This is the tilting body of a robot wrist. Datum is the wrist's centre: x toward the tool, y along the tilt axis. It swings ±120° between cheeks at y ±95, with a free radius of 185.

- y +92: drive wheel, 44 spigot, twelve M10 on 78. 2.0 kNm peak.
- y −92: hollow trunnion, 70 spigot, six M6 on 84. Cables enter through it, 60 wide.
- x 125: reducer, flange 180, body 138 reaching 42 back, eight M8 on 163. It runs in oil, which needs filling and draining. 1.2 kNm peak.
- x 62: motor, put in from the rear, 96 square, 165 long, 70 pilot, four M8 on 108. Stays dry; its shaft enters the reducer.
- x −70: rear cap, 174 across, four M6 on 157.

The tool flange is at x 200 and carries 130 kg. 300 a year.

Motor and reducer lie on one line, so the body is a tube with a wall across it. It is sand cast in ductile iron, which holds threads well and takes the 2 kNm from one side.

The outside is 174 across, growing to 184 at the front for the reducer's flange, which leaves 3 mm to each cheek. The wall between motor and reducer is 15 thick, from x 62 to 77. It centres the motor, holds its four M8 threads and separates oil from cables. The M8 holes run right through it into the oil room, so the motor's screws must go in with thread sealant, or oil creeps along them to the cables. Two M10x1 plug holes, above and below at x 82, reach the oil room.

On each side a round boss, 112 to 126 across, ends at y ±92. Twelve M10 at about 45 kN and a friction of 0.15 grip 12 × 45 × 0.15 × 0.039 = 3.2 kNm. Their holes end 4 mm short of the motor room, which is 138 across.

A 60 mm opening in the right-hand boss lets the cables in. A reamed seat on top takes a gauge for the zero position.

CAD program (FreeCAD, mm):

```python
"""Tilt housing."""

import math

import FreeCAD as App
import Part
from FreeCAD import Vector

STOCK = 3  # on cast faces that are machined
LEAD_IN = 1
PITCH = {6: 1, 8: 1.25, 10: 1.5}
CENTRE = (0, 0)


def polar(radius, angle):
    return radius * math.cos(math.radians(angle)), radius * math.sin(math.radians(angle))


def ring(count, circle):
    """Places on a bolt circle, half a step off the first axis."""
    return [polar(circle / 2, 180 / count + 360 * k / count) for k in range(count)]


def xyz(axis, at, level):
    return {"x": Vector(level, at[0], at[1]), "y": Vector(at[0], level, at[1]), "z": Vector(at[0], at[1], level)}[axis[-1]]


def sense(side):
    return -1 if side[0] == "-" else 1


def section(outline):
    """The face inside an outline of corners (point, radius)."""
    bends = []
    for before, here, after in zip([outline[-1], *outline], outline, [*outline[1:], outline[0]]):
        corner, radius = here
        if radius:
            back, on = (before[0] - corner).normalize(), (after[0] - corner).normalize()
            half = back.getAngle(on) / 2
            inward = (back + on).normalize()
            start = corner + back * (radius / math.tan(half))
            middle = corner + inward * (radius / math.sin(half) - radius)
            end = corner + on * (radius / math.tan(half))
            bends.append((start, middle, end))
        else:
            bends.append((corner,))
    edges = []
    for bend, following in zip(bends, [*bends[1:], bends[0]]):
        if len(bend) == 3:
            edges.append(Part.Arc(*bend).toShape())
        edges.append(Part.LineSegment(bend[-1], following[0]).toShape())
    return Part.Face(Part.Wire(edges))


def revolved(axis, profile, at=CENTRE):
    """A profile of (radius, level[, corner radius]) turned about an axis."""
    face = section([(xyz(axis, (at[0], at[1] - p[0]), p[1]), p[2] if len(p) > 2 else 0) for p in profile])
    solid = face.revolve(xyz(axis, at, 0), xyz(axis, CENTRE, 1), 360)
    if solid.Volume < 0:
        solid.reverse()
    return solid


def bore(side, d, floor, top=None, mouth=None):
    """A bore on the centre line; mouth: level of a seat's lead-in."""
    out, wall = sense(side), d / 2
    if mouth is None:
        upper = [(wall, top), (0, top)]
    else:
        upper = [(wall, mouth - out * LEAD_IN), (wall + 2 * LEAD_IN, mouth + out * LEAD_IN), (0, mouth + out * LEAD_IN)]
    return revolved(side, [(0, floor), (wall, floor), *upper])


def tapped(side, places, d, top, depth, pitch=None):
    """Threads at their nominal diameter, over their tap drill holes."""
    out, pitch = sense(side), pitch or PITCH[d]
    drill, drill_depth = d - pitch, depth + 2 * pitch
    profile = [(0, top + out), (d / 2, top + out), (d / 2, top - out * depth),
               (drill / 2, top - out * depth), (drill / 2, top - out * drill_depth), (0, top - out * drill_depth)]
    return [revolved(side, profile, at) for at in places]


def gauge_seat(side, at, top):
    """One each side of an axis: a two-pin gauge drops into both at the axis's zero."""
    out, d, depth = sense(side), 6, 8
    return revolved(side, [(0, top + out), (d / 2, top + out), (d / 2, top - out * depth), (0, top - out * (depth + 0.3 * d))], at)


# Flange motor
TINY_CIRCLE = 108
TINY_PILOT = 70
# Reducer 6
REDUCER_6_BODY = 138
REDUCER_6_CIRCLE = 163
REDUCER_6_COUNT = 8
REDUCER_6_SCREW = 8
REGISTER = 5  # depth of the recesses that centre the drive wheel and the trunnion

TILT_HALF = 92
TILT_WHEEL_SCREWS, TRUNNION_SCREWS = ring(12, 78), ring(6, 84)
TILT_REAR = -70
MOTOR_6_FACE = 62
BULKHEAD = 77
REDUCER_6_SEAT = 125
TILT_PLUG = (BULKHEAD + 5, 0)  # fill and drain reducer 6
TILT_PLUG_TOP = 90
CAP_SCREWS = ring(4, 157)


def tilt_housing_casting():
    body = revolved("x", [(0, TILT_REAR - STOCK), (87, TILT_REAR - STOCK), (87, 88, 10), (92, 98, 4), (92, REDUCER_6_SEAT + STOCK), (0, REDUCER_6_SEAT + STOCK)])
    bosses = []
    for out in (1, -1):
        bosses.append(Part.makeCone(63, 56, TILT_HALF + STOCK - 40, Vector(0, out * 40, 0), Vector(0, out, 0)))
        bosses.append(Part.makeCone(12, 10, TILT_PLUG_TOP - 80, xyz("z", TILT_PLUG, out * 80), Vector(0, 0, out)))
    housing = body.multiFuse(bosses).removeSplitter()
    inside = revolved("x", [(0, -80), (69, -80), (68, MOTOR_6_FACE + 1, 3), (46, MOTOR_6_FACE + 1), (46, MOTOR_6_FACE - STOCK), (TINY_PILOT / 2 - STOCK, MOTOR_6_FACE - STOCK),
                            (TINY_PILOT / 2 - STOCK, BULKHEAD), (REDUCER_6_BODY / 2 - STOCK, BULKHEAD), (REDUCER_6_BODY / 2 - STOCK, 130), (0, 130)])
    housing = housing.cut(inside).removeSplitter()
    return housing.cut(Part.makeCylinder(30, 60, Vector(0, -100, 0), Vector(0, 1, 0))).removeSplitter()


blank = tilt_housing_casting()

bores = [
    bore("+x", 196, REDUCER_6_SEAT, REDUCER_6_SEAT + STOCK + 1),
    bore("+x", REDUCER_6_BODY, REDUCER_6_SEAT - 43, mouth=REDUCER_6_SEAT),
    bore("+x", TINY_PILOT, MOTOR_6_FACE - STOCK - 1, mouth=BULKHEAD),
    bore("-x", 190, TILT_REAR, TILT_REAR - STOCK - 1),
    bore("-x", 96, MOTOR_6_FACE, MOTOR_6_FACE - STOCK - 1),
]
holes = [
    *tapped("+x", ring(4, TINY_CIRCLE), 8, BULKHEAD, 18),
    *tapped("+z", [TILT_PLUG], 10, TILT_PLUG_TOP, 26, 1),  # M10x1 for DIN 910 plugs
    *tapped("-z", [TILT_PLUG], 10, -TILT_PLUG_TOP, 26, 1),
    gauge_seat("+z", (112, 0), 92),
    *tapped("+x", ring(REDUCER_6_COUNT, REDUCER_6_CIRCLE), REDUCER_6_SCREW, REDUCER_6_SEAT, 2 * REDUCER_6_SCREW + 1),
    *tapped("-x", CAP_SCREWS, 6, TILT_REAR, 14),
]
for side, out, pilot, screws, d in (("+y", 1, 44, TILT_WHEEL_SCREWS, 10), ("-y", -1, 70, TRUNNION_SCREWS, 6)):
    bores.append(bore(side, 132, out * TILT_HALF, out * (TILT_HALF + STOCK + 1)))
    bores.append(bore(side, pilot, out * (TILT_HALF - REGISTER), mouth=out * TILT_HALF))
    holes += tapped(side, screws, d, out * TILT_HALF, 16)

# Faces and bores first, then the holes.
piece = blank.cut(bores).removeSplitter()
piece = piece.cut(holes).removeSplitter()

result = piece
Part.show(result)
```
